This arm makes the second jaw of a bottle gripper follow the first through 18°. Take the jaw's pivot as datum, x toward the first jaw's coupling roller and y toward the bottle. The arm sits on a 14.95 mm sleeve at the datum and on a 5.53 mm pin at (13.26, 0.74), which ties it to the jaw. The 8.4 mm roller stands on the x axis, between 23.2 and 23.8 mm out, and pushes toward -y with 56 N to grip; toward +y it only swings the empty jaw open. With the jaws open, a 35 mm neck stands at (27.3, 24.3) and a 38 mm neck at (27.6, 25.9), and neither may be touched. There is 23 mm between the jaw plates, of which 9 mm on each side belongs to spacers. Wet, 400 a year.

The spacers leave 5 mm, so the arm is cut from 5 mm 304 sheet. A fork takes the roller, because its distance from the pivot changes by 0.7 mm during the swing. The slot is 8.5 mm wide, 0.1 mm more than the roller, and open at the end with chamfered corners, so the jaw can be slid on.

The two tines differ. The one at -y carries the 56 N and is 4.75 mm wide. The one on the bottle's side carries almost nothing, so it tapers by 2.6 mm over its last 12 mm. That clears the open 35 mm neck by about 0.8 mm; left straight, its corner would run into the neck.

The hub is 9.7 mm in radius, 2.2 mm of wall round the sleeve. The 5.5 mm hole is a press fit on the tie pin, which takes 56 × 23.8 / 13.3 = 100 N.

The laser leaves stock in the fork and the holes. Milling and reaming then bring them to size.

The part in build123d (millimetres):

```python
"""Coupling arm."""

from math import atan2, degrees, hypot
from build123d import *

LEAD = 0.3  # radius of the front tine's outer corner
PLATE = 5
PIVOT_Y = 23.5
SLEEVE_D = 15
HUB_BLEND = 4
COUPLE_X = 4
TIE_X = 1.5
TIE_Y = 10.3
ARM_R, ARM_W, ARM_L, ARM_CORNER = 9.7, 17, 28, 2.5
ARM_SHIFT = -0.5
ARM_REACH = hypot(COUPLE_X, PIVOT_Y)
ARM_ANGLE = degrees(atan2(PIVOT_Y, COUPLE_X))
ARM_SLOT, ARM_SLOT_BACK, ARM_MOUTH = 8.5, 1, 0.5  # the forked end
ARM_BEVEL_L, ARM_BEVEL_W = 12, 2.6  # the front tine, which only opens the empty jaw, tapers to pass the neck
TIE_SEAT_D = 5.5  # the arm is pressed onto a step of the tie pin, down to its collar


def outline(corners):
    """A face from corners (x, y, radius)."""
    with BuildSketch(mode=Mode.PRIVATE) as sketch:
        with BuildLine():
            Polyline([c[:2] for c in corners], close=True)
        make_face()
        for x, y, radius in corners:
            if radius:
                fillet(corner(sketch, x, y), radius)
    face = sketch.face()
    return face if face.normal_at().Z > 0 else -face


def corner(sketch, x, y):
    return sketch.vertices().sort_by_distance((x, y, 0))[0]


ARM_TIE = Vector(TIE_X, PIVOT_Y - TIE_Y).rotate(Axis.Z, -ARM_ANGLE)
ARM_HOLES = [(0, 0, SLEEVE_D), (ARM_TIE.X, ARM_TIE.Y, TIE_SEAT_D)]


def arm_sketch(stock=0):
    """Along x from the driven pivot; its fork straddles the coupling roller."""
    with BuildSketch(mode=Mode.PRIVATE) as sketch:
        Circle(ARM_R)
        front, back = ARM_SHIFT + ARM_W / 2, ARM_SHIFT - ARM_W / 2
        add(outline([(0, back, 0), (ARM_L, back, ARM_CORNER), (ARM_L, front - ARM_BEVEL_W, LEAD), (ARM_L - ARM_BEVEL_L, front, HUB_BLEND), (0, front, 0)]))
        fillet([corner(sketch, ARM_R / 2, side * ARM_W / 2) for side in (-1, 1)], HUB_BLEND)
        with Locations((ARM_L, 0)):
            SlotCenterToCenter(2 * (ARM_L - ARM_REACH + ARM_SLOT_BACK), ARM_SLOT - 2 * stock, mode=Mode.SUBTRACT)
        chamfer([corner(sketch, ARM_L, side * ARM_SLOT / 2) for side in (-1, 1)], ARM_MOUTH + stock)
    return sketch.sketch


sketch = arm_sketch()
with BuildPart() as part:
    extrude(sketch, PLATE)
    for x, y, d in ARM_HOLES:
        with Locations((x, y)):
            Hole(d / 2)

result = part.part
```
